Inside a time-delay fuse, a heating coil is welded by its upper end to the flange of a brass eyelet. Its turns surround the eyelet's shank, which they must warm but not touch. This part separates them, and also divides the fuse's tube into two chambers.

Zero is the underside of four stops in the tube, on its axis.
- The tube's bore is 7 mm. The stops, at 45° to the x axis, leave 6.2 mm clear. The part is pulled up against them with 1.05 N.
- The coil is 4.3 mm inside and has its turns between +0.5 and +4.0. Its 0.6 mm tail runs down at x = 2.58.
- The eyelet's flange rests at +4.7. Its 2.0 mm shank has a 0.3 mm fillet under the flange, and its tip is flared to 3 mm underneath this part.
- Sand of 0.3 mm grain and up lies below and must not pass. Cement may close small openings.
- The coil may reach about 480 °C.

Make 2,000,000 a year.

At 480 °C plastics are out. Steatite insulates at that heat and can be dry-pressed, which suits the volume. Pressing works along the axis, so every feature runs that way. The sleeve's wall is 1 mm, and 0.8 mm at its countersunk mouth.

The sleeve is 4.2 mm outside and 4.7 mm tall, a loose fit in the coil, since fired sizes vary. Its 2.2 mm bore leaves 0.1 mm a side round the shank. A 90° countersink, 2.6 mm wide, clears the fillet so that the flange sits flat.

The barrier is a disc 6.8 mm across and 1.2 mm thick. It overlaps the stops by 0.3 mm, and its 0.1 mm gap to the bore is finer than the sand.

The coil's tail passes an 0.8 mm slot that is open to the rim. The slot's outer part would admit sand, so cement fills it after fitting.

The part in CadQuery (millimetres):

```python
"""Insulator."""

from math import hypot
import cadquery as cq

BORE = 7
BARRIER_D = BORE - 0.2
BARRIER_T = 1.2
SLEEVE_D, SLEEVE_L, SLEEVE_BORE = 4.2, 4.7, 2.2
EYELET_D = 2
EYELET_R = 0.3
COIL_R = 2.45
KNEE_R = 0.8
WIRE_SLOT = 0.8
TAIL_X = hypot(COIL_R, KNEE_R)


def wire_slot():
    """The open slot in the barrier that the coil's tail passes."""
    return (
        cq.Workplane("XY")
        .pushPoints([(BORE / 2, 0)])
        .slot2D(BORE - 2 * TAIL_X + WIRE_SLOT, WIRE_SLOT)
        .extrude(-BARRIER_T)
    )


barrier = cq.Workplane("XY").circle(BARRIER_D / 2).extrude(-BARRIER_T).cut(wire_slot())
sleeve = cq.Workplane("XY").circle(SLEEVE_D / 2).extrude(SLEEVE_L)

result = (
    barrier.union(sleeve)
    .faces(">Z")
    .workplane(origin=(0, 0, SLEEVE_L))
    .cskHole(SLEEVE_BORE, EYELET_D + 2 * EYELET_R, 90)
)
```
